A servo case lies in an open trough at a robot arm's shoulder. This part ties the two together.

Datum: the servo's output axis, with distances toward the tail. The case is 32 mm thick along that axis, reaches 12.35 mm to either side of it and ends at 35 mm. The trough starts at 16.5 mm and continues past the tail. Its outer faces are 21.7 mm from the case's mid-plane on the output side, 24.3 on the other and 17 below the axis, with 4.5 mm corner radii. Its walls end 6.8 mm above the axis, so the top of the case is bare.

M2 tapping screws enter the case 10.25 mm above and below the axis, at 29 mm on the output side and 32.8 on the other. The next link's swing takes the first 16 mm from the axis. The servo twists the case with up to 2.9 N m. Indoors, to 35 °C; 1,000 needed yearly.

The twist tries to lever the case out of its trough. Over the 18.5 mm that lie inside, it makes a couple of at least 2.9 / 0.0185 = 157 N, which a closed sleeve can carry in tension.

The sleeve is 27.5 mm long with walls of about 3 mm. Beside the bare top of the case it thickens inward to fill the space that the trough's walls leave. The two upper screws clamp it to the case there, through 1.9 mm of plastic. Larger holes below let a screwdriver reach the lower two.

PLA, printed with the outline on the bed, puts the beads round the servo, along the pull. Printed bores vary, so the sleeve is 0.1 to 0.15 mm loose a side and grips on six ribs, each 0.05 mm tight. They crush a little when it is pushed on. Two rows of diamond holes lighten it.

CAD program (build123d, mm):

```python
"""Shoulder collar. The origin is on the output axis in the case's mid-plane: tail toward -x, bare top of the case toward +y, output side toward +z."""

from build123d import *

SHOULDER_AHEAD = 30.5
SERVO_HALF = 12.35
SERVO_FACE = 16
RIDGE_HALF = 6.5
MOUNT_ACROSS = 10.25
MOUNT_FRONT = 29
MOUNT_REAR = 32.8
PUSH = 0.1
PLAY = 0.15
GROOVE_PLAY = 0.3
LEAD_IN, NOZZLE_ROUND = 0.6, 0.5
POCKET_HALF = SERVO_HALF + PLAY
POCKET_FACE = SERVO_FACE + PUSH
GROOVE_HALF = RIDGE_HALF + GROOVE_PLAY
M2_CLEAR, M2_HEAD, M2_GRIP = 2.2, 4.2, 2
THROUGH = 80
COLUMN_FRONT = 47.5
COLUMN_NEAR = -21.7
COLUMN_FAR = 24.3
COLUMN_CORNER = 4.5
COLLAR_FROM, COLLAR_TO, COLLAR_WALL, COLLAR_CORNER = -44, -16.5, 3, 6
COLLAR_ROWS, COLLAR_PITCH, COLLAR_HOLE, COLLAR_MIDDLE = (-24.5, -34.7), 8.2, (6.2, 4.4), -1
COLLAR_BEAD, COLLAR_SLANT = (3.2, 1.2), 6
CRUSH, CRUSH_WIDE, CRUSH_FLANK = 0.05, 2.4, -3  # ribs inside, tight by so much a side
TAIL_SCREWS = [(face, -back, way * MOUNT_ACROSS) for face, back in ((1, MOUNT_FRONT), (-1, MOUNT_REAR)) for way in (1, -1)]
CUT = Mode.SUBTRACT


def outline(plane, corners):
    """A closed outline; a corner with a third number is rounded to that radius."""
    with BuildSketch(plane) as sketch:
        Polygon(*[c[:2] for c in corners], align=None)
        for x, y, radius in [c for c in corners if len(c) == 3]:
            fillet(sketch.vertices().sort_by_distance((x, y, 0))[0], radius)
    return sketch.sketch


def mirrored(half):
    """The corners of a whole outline from those on its +y side."""
    return half + [(c[0], -c[1], *c[2:]) for c in reversed(half) if c[1]]


def oblong(plane, xs, ys):
    return outline(plane, [(xs[0], ys[0]), (xs[1], ys[0]), (xs[1], ys[1]), (xs[0], ys[1])])


def rounds(plane, places, d, point=None):
    """Circles, or teardrops pointed at that angle for holes that lie on the printer."""
    with BuildSketch(plane) as sketch:
        with Locations(*places):
            Circle(d / 2)
            if point is not None:
                Rectangle(d / 2, d / 2, rotation=point - 45, align=Align.MIN)
    return sketch.sketch


def diamonds(plane, places, size):
    diamond = outline(Plane.XY, mirrored([(size[0] / 2, 0, NOZZLE_ROUND), (0, size[1] / 2), (-size[0] / 2, 0, NOZZLE_ROUND)]))
    with BuildSketch(plane) as sketch:
        with Locations(*places):
            add(diamond)
    return sketch.sketch


def cut_case_screws(seat, screws, point=None):
    """Counterbored holes for the M2 screws that hold a case."""
    for face in {s[0] for s in screws}:
        places = [s[1:] for s in screws if s[0] == face]
        extrude(rounds(seat.offset(face * SERVO_FACE), places, M2_CLEAR), face * M2_GRIP, mode=CUT)
        extrude(rounds(seat.offset(face * (SERVO_FACE + M2_GRIP)), places, M2_HEAD, point), face * THROUGH, mode=CUT)


floor = COLUMN_FRONT - SHOULDER_AHEAD
near = -COLUMN_NEAR
far = COLUMN_FAR
corner = COLUMN_CORNER

section, long = Plane.YZ.offset(COLLAR_FROM), COLLAR_TO - COLLAR_FROM
top, low, front, rear = SERVO_HALF + COLLAR_WALL, -floor - COLLAR_WALL, near + COLLAR_WALL, -far - COLLAR_WALL
bead = rear + COLLAR_SLANT + 1
with BuildPart() as collar:
    extrude(outline(section, [(top, front, COLLAR_CORNER), (low, front, COLLAR_CORNER), (low, rear + 3, COLLAR_CORNER), (low + 7, rear, COLLAR_CORNER),
                              (GROOVE_HALF + 2, rear, COLLAR_CORNER), (top, rear + COLLAR_SLANT, 1)]), long)
    chamfer(collar.faces().filter_by(Axis.X).edges(), LEAD_IN)
    extrude(outline(section, [(top - 1, bead), (top + COLLAR_BEAD[1], bead, 1), (top + COLLAR_BEAD[1], bead + COLLAR_BEAD[0], 1), (top - 1, bead + COLLAR_BEAD[0])]), long)
    step, under = GROOVE_HALF + PUSH, -floor - PUSH
    extrude(outline(section, [(POCKET_HALF, POCKET_FACE), (step, POCKET_FACE), (step, near + PUSH), (under, near + PUSH, corner), (under, -far - PUSH, corner),
                              (step, -far - PUSH), (step, -POCKET_FACE), (POCKET_HALF, -POCKET_FACE)]), long, mode=CUT)
    # Crush ribs: between the holes on the case and under the trough, and one on each flank
    for z in (COLLAR_MIDDLE - COLLAR_PITCH, COLLAR_MIDDLE + COLLAR_PITCH):
        for ys in ((SERVO_HALF - CRUSH, POCKET_HALF), (under, CRUSH - floor)):
            extrude(oblong(section, ys, (z - CRUSH_WIDE / 2, z + CRUSH_WIDE / 2)), long)
    for zs in ((near - CRUSH, near + PUSH), (-far - PUSH, CRUSH - far)):
        extrude(oblong(section, (CRUSH_FLANK - CRUSH_WIDE / 2, CRUSH_FLANK + CRUSH_WIDE / 2), zs), long)
    grid = [(x, COLLAR_MIDDLE + (k - 1.5) * COLLAR_PITCH) for x in COLLAR_ROWS for k in range(4)]
    extrude(diamonds(Plane.XZ, grid, COLLAR_HOLE), THROUGH, both=True, mode=CUT)
    cut_case_screws(Plane.XY, TAIL_SCREWS, 180)

result = collar.part
```
